One end of a gantry's bridge rides on this part, which joins it to two risers on a floor rail, each on a ball rail of its own. Take the middle between the risers as datum, with x along the travel and y across, outward negative. The risers' tops are 22 mm wide and 168 mm long, at y = ±70, with M8 threads at x = ±24 and ±72; the one at y = -70 also has 6 mm dowels at x = ±48. The bridge is a flat-bottomed tube, 200 mm wide in x, that covers the risers; it needs M8 screws at x = ±84.5, y = ±35 and a 6 mm dowel at the datum. A 20 mm end plate stands above y = -90, with M8 threads at x = ±72, and a cable bracket takes M5 screws at x = -128, y = 55 and 85. Striking the end stops tips the bridge along x with about 2 kN m. Yearly need: 20.

Every neighbour is flat, so a flat plate will do: 300 x 200 x 15 mm of 6061, milled round its edge and drilled. Its length takes in the cable bracket, and its width reaches the end plate's outer face.

Tipping sets the thickness. About the tube's far edge, 184.5 mm away, 2 kN m pulls two bridge screws with 5.4 kN each. The riser screws hold the plate down 35 mm further out, so it bends at about 84 MPa over an assumed 60 mm strip, well under the 240 MPa at which 6061-T6 yields. The 15 mm also give the bridge's M8 screws their thread.

The bridge lies over the riser screws, so their 8 mm heads are sunk 8.5 mm.

Only the riser at y = -70 has dowels. The other is free to follow its own rail while the screws are loose, so the two rails can't fight each other. One tight dowel hole at the centre lets the bridge turn until it is square.

The part in OpenSCAD (millimetres):

```openscad
// X carriage plate. Its underside, which lies on the risers' tops, is at z = 75.

$fn = 96;
eps = 0.01;

CLEAR = 9;  // M8
SINK = 15;
SINK_M8 = 8.5;
DOWEL_D = 6;
DOWEL_FIT = 0.02;
STRIP_H = 70;
RISER_TOP = STRIP_H + 5;
RISER_ROWS = [-72, -24, 24, 72];
RISER_DOWELS = 96;
RISER_Y = 70;

length = 300;
width = 200;
t = 15;
r = 3;

END_T = 20;
END_PITCH = 144;
BRIDGE_BOLTS = [70, 169];  // their heads lie against the bridge tube's side walls, which take the tipping moment
BRACKET_X = -128;
BRACKET_SCREWS = [55, 85];

function pair(apart) = [-apart / 2, apart / 2];

module grid(xs, ys) {
    for (y = ys, x = xs)
        translate([x, y, 0])
            children();
}

// A hole through the plate, with an optional counterbore from the top.
module hole(d, sink_d = 0, sink = 0) {
    translate([0, 0, -eps])
        cylinder(d = d, h = t + 2 * eps);
    if (sink > 0)
        translate([0, 0, t - sink])
            cylinder(d = sink_d, h = sink + eps);
}

// A flat piece with rounded corners.
module plate() {
    linear_extrude(t)
        offset(r = r)
            offset(delta = -r)
                square([length, width], center = true);
}

module plate_screws() {
    grid(RISER_ROWS, pair(2 * RISER_Y))
        hole(CLEAR, SINK, SINK_M8);
}

// One riser locates the plate; the other follows its own rail.
module plate_dowels() {
    grid(pair(RISER_DOWELS), [-RISER_Y])
        hole(DOWEL_D + DOWEL_FIT);
}

module end_screw_holes() {
    grid(pair(END_PITCH), [(END_T - width) / 2])
        hole(CLEAR);
}

translate([0, 0, RISER_TOP])
    difference() {
        plate();
        plate_screws();
        plate_dowels();
        end_screw_holes();
        hole(DOWEL_D - DOWEL_FIT);
        // M8 threads for the bridge
        grid(pair(BRIDGE_BOLTS[1]), pair(BRIDGE_BOLTS[0]))
            hole(8);
        // M5 threads for the bracket
        grid([BRACKET_X], BRACKET_SCREWS)
            hole(5);
    }
```
